Between a crank's ball bearing and a pump diaphragm, this rod pushes with up to 240 N and pulls with about 80 N, 2,700 times a minute, while it rocks about 3 degrees each way. From the bearing's axis (bearing 28 mm outside, 7 mm wide), the stack of 8 mm shims under the diaphragm starts 26.7 mm up, and an M4 stud reaches 7 mm below that face, a little deeper when thinner shims are fitted. A counterweight turns 2 mm behind the bearing's rear face, a tool must pass close in front of the bearing, the chamber's opening above is 37 mm wide, and the rod may warm beyond 60 °C; build 5,000 a year.

A light rod shakes the pump less, and at 5,000 a year a die casting in A380 needs cutting only where it fits something: the bearing seat, the top face and the thread.

The eye is 34 mm across, which leaves about 3 mm round the bearing. The seat is bored to 27.98 mm for a press fit; since aluminium grows more than steel when warm, retaining compound backs it up. The rod is 8 mm thick and flush with the bearing in front, so the tool can pass. At the rear a 1 mm lip with a 25 mm hole stops the outer ring, and stays 1 mm off the counterweight.

The neck is 10 mm wide. Beside the stud's hole about 66 mm² remain: 240 / 66 = 3.6 MPa. The thread is 8.5 mm deep, which leaves 1.5 mm for thinner shims.

CAD program (FreeCAD, mm):

```python
"""Connecting rod. The origin lies on the bearing's axis, in the middle of the rod's thickness; y points up and z to the front.

AXIS_Z, DECK and STUD_Z are heights over the bench, from which the rod's length is worked out.
"""

import math

import FreeCAD as App
import Part
from FreeCAD import Vector

AXIS_Z = 68
DECK = 102
THROW = 1.8
LEAD_IN = 0.4
DOME = 2.2
CENTRE_T = 4.2
SHIM_T = 0.5
SHIMS = 4
SUPPORT_T = 1.5
BEARING = (15, 28, 7)  # 6902, sealed, with C3 play for its two tight seats (m5 and N7)
ROD_D, ROD_T, ROD_W, ROD_LIP, ROD_BORE, ROD_TAP, ROD_DRAFT, ROD_STOCK = 34, 8, 10, 25, 27.98, 8.5, 3, 0.6
STUD_Z = DECK + DOME - CENTRE_T
ROD_L = STUD_Z - SUPPORT_T - SHIMS * SHIM_T - (AXIS_Z + THROW)


def turned(points):
    """A body of revolution about z from its half section (r, z)."""
    section = [Vector(r, 0, z) for r, z in points]
    face = Part.Face(Part.makePolygon(section + section[:1]))
    return face.revolve(Vector(0, 0, 0), Vector(0, 0, 1), 360)


def rod_core():
    """The rod's eye as cast, with stock in the bearing seat."""
    seat, lip, z = BEARING[1] / 2 - 0.3, ROD_LIP / 2, ROD_T / 2 - BEARING[2] + 0.3
    return turned([(0, -ROD_T / 2), (lip, -ROD_T / 2), (lip + 0.1, z), (seat - 0.4, z), (seat, ROD_T / 2), (0, ROD_T / 2)])


def rod_outline(inset, z):
    """The eye and shank at height z, drawn in by inset; the shank's end is sawn off, so it stays put."""
    fillet = 5
    r, w, end = ROD_D / 2 - inset, ROD_W / 2 - inset, ROD_L + ROD_STOCK
    # centre of the right fillet, and its direction from the eye
    cx = ROD_W / 2 + fillet
    cy = math.sqrt((ROD_D / 2 + fillet) ** 2 - cx**2)
    a = math.atan2(cy, cx)
    fr = fillet + inset

    eye = Vector(r * math.cos(a), r * math.sin(a), z)
    mid = Vector(cx - fr * math.cos(a / 2), cy - fr * math.sin(a / 2), z)
    shank = Vector(w, cy, z)
    corner = Vector(w, end, z)
    eye_l, mid_l, shank_l, corner_l = [Vector(-p.x, p.y, z) for p in (eye, mid, shank, corner)]
    return Part.Wire([
        Part.Arc(eye, mid, shank).toShape(),
        Part.LineSegment(shank, corner).toShape(),
        Part.LineSegment(corner, corner_l).toShape(),
        Part.LineSegment(corner_l, shank_l).toShape(),
        Part.Arc(shank_l, mid_l, eye_l).toShape(),
        Part.Arc(eye_l, Vector(0, -r, z), eye).toShape(),
    ])


def rod_casting():
    inset = ROD_T / 2 * math.tan(math.radians(ROD_DRAFT))
    half = Part.makeLoft([rod_outline(0, 0), rod_outline(inset, ROD_T / 2)], True, True)
    rod = half.fuse(half.mirror(Vector(0, 0, 0), Vector(0, 0, 1))).removeSplitter()
    return rod.cut(rod_core())


rod = rod_casting()
rod = rod.cut(Part.makeBox(ROD_D, ROD_D, ROD_D, Vector(-ROD_D / 2, ROD_L, -ROD_D / 2)))
rod = rod.cut(Part.makeCylinder(ROD_BORE / 2, BEARING[2], Vector(0, 0, ROD_T / 2 - BEARING[2])))
rod = rod.cut(Part.makeCone(ROD_BORE / 2, ROD_BORE / 2 + LEAD_IN, LEAD_IN, Vector(0, 0, ROD_T / 2 - LEAD_IN)))
rod = rod.cut(Part.makeCylinder(2, ROD_TAP, Vector(0, ROD_L, 0), Vector(0, -1, 0)))
rod = rod.cut(Part.makeCylinder(1.65, ROD_TAP + 2, Vector(0, ROD_L, 0), Vector(0, -1, 0)))

result = rod.removeSplitter()
Part.show(result)
```
